- Bracket that holds a control box in front of a lifter's beam.
- Datum: the middle of the beam's top face. The beam is a box tube, 70 mm wide from front to back, with 8 mm corner radii, so the middle 54 mm of that face is flat.
- The box's flat back lies in a plane 55 mm in front of the datum. Box and contents weigh about 5 kg.
- Four M6 screws come from inside the box at x = ±100, 62 and 198 mm up. Their far side cannot be reached with a spanner later.
- Two M16 cable glands, 22 mm across corners, stick out of the box's back at x = 90, 105 and 155 mm up.
- Two spare 12 mm cable entries are wanted above the box, whose top is at 218 mm.
- Free space: 440 mm wide, 295 mm high, but for three air ports on the middle line of the beam's top, at x = -195, -155 and 195, with bosses 24 mm across.
- A thumb may press a button 78 mm up with 100 N.

One folded tray does the job: a face for the box, a bottom flange to weld to the beam, and three more flanges to stiffen the face. It is laser-cut from 2 mm DC01 and folded, so every hole comes with the blank.

The face is 250 x 250 mm, enough for the screws and for a strip above the box with the two spare 12 mm entries. The flanges are 82 mm deep. From 55 mm in front, the lower one reaches over 62 mm of the beam's 70. It ends where the flat does, and the weld at the back runs onto the rounded corner, which drops only 0.3 mm in its first 2 mm.

The thumb's 100 N at 78 mm bends that flange with 7.8 N m. Over the 238 mm of 2 mm sheet that the corner reliefs leave in the bend, this is 49 MPa. Pressed-in M6 nuts in 8.7 mm holes need no spanner behind. Two 30 mm holes clear the glands.

CAD program (build123d, mm):

```python
"""Console. The origin is the middle of the box's back, 130 mm above and 55 mm in front of the datum; y runs to the back, z up.
BEAM_Z and BOX_Z are the heights of the middles of beam and box above the floor, with the lifter parked."""

from collections import namedtuple
from build123d import *

RIGHT = (1, 0, 0)
BACK = (0, 1, 0)
UP = (0, 0, 1)
SIDES = (-1, 1)
ON = (Align.CENTER, Align.CENTER, Align.MIN)
Section = namedtuple("Section", "w h wall")  # box tube, corner radius two walls
Bore = namedtuple("Bore", "at along d depth pitch", defaults=[0])  # tapped if it has a pitch
CLINCH = {4: (5.4, 7.9, 2), 5: (6.4, 8.7, 2), 6: (8.7, 11, 4)}  # shank, body and height of self-clinching nuts
BEAM = Section(70, 70, 4)
BEAM_Z = 470
BEAM_TOP = BEAM_Z + BEAM.h / 2
BOX_Z = 635
CONSOLE_W, CONSOLE_H, CONSOLE_D, CONSOLE_T = 250, 250, 82, 2
SPARE_ENTRIES = [(s * 65, 102) for s in SIDES]
BOX_SCREWS = [(s * 100, t * 68) for s in SIDES for t in SIDES]  # x, z from the box's middle
BOX_GLANDS = [(90, -25), (90, 25)]


def at(origin, z=UP, x=None):
    return Plane(origin, x_dir=x, z_dir=z).location


def drill(bores):
    for bore in bores:
        with Locations(at(bore.at, bore.along)):
            Cylinder(bore.d / 2, bore.depth, align=ON, mode=Mode.SUBTRACT)


def tray(web, w, h, depth, t):
    """Sheet with four flanges that rise from the plane web; inner radius t, corners relieved and closed to 0.3."""
    with BuildPart() as part:
        for side, span, run in ((Plane(web.origin, web.x_dir, -web.y_dir), w, h), (Plane(web.origin, web.y_dir, web.x_dir), h, w)):
            with BuildSketch(side):
                RectangleRounded(span, depth + 3 * t, 2 * t, align=(Align.CENTER, Align.MIN))
                with Locations((0, t)):
                    RectangleRounded(span - 2 * t, depth + 3 * t, t, align=(Align.CENTER, Align.MIN), mode=Mode.SUBTRACT)
                Rectangle(span, depth, align=(Align.CENTER, Align.MIN), mode=Mode.INTERSECT)
            extrude(amount=run / 2 - 3 * t, both=True)
            with BuildSketch(side):
                with Locations(*[(s * (span - t) / 2, 3 * t) for s in SIDES]):
                    Rectangle(t, depth - 3 * t, align=(Align.CENTER, Align.MIN))
            extrude(amount=run / 2 - t - 0.2, both=True)
    return part.part


CONSOLE_WEB = Plane((0, 0, BEAM_TOP + CONSOLE_H / 2 - BOX_Z), RIGHT, BACK)

with BuildPart() as console:
    add(tray(CONSOLE_WEB, CONSOLE_W, CONSOLE_H, CONSOLE_D, CONSOLE_T))
    for d, points in ((CLINCH[6][0], BOX_SCREWS), (30, BOX_GLANDS), (12, SPARE_ENTRIES)):
        drill(Bore((x, 0, z), BACK, d, CONSOLE_T) for x, z in points)

result = console.part
```
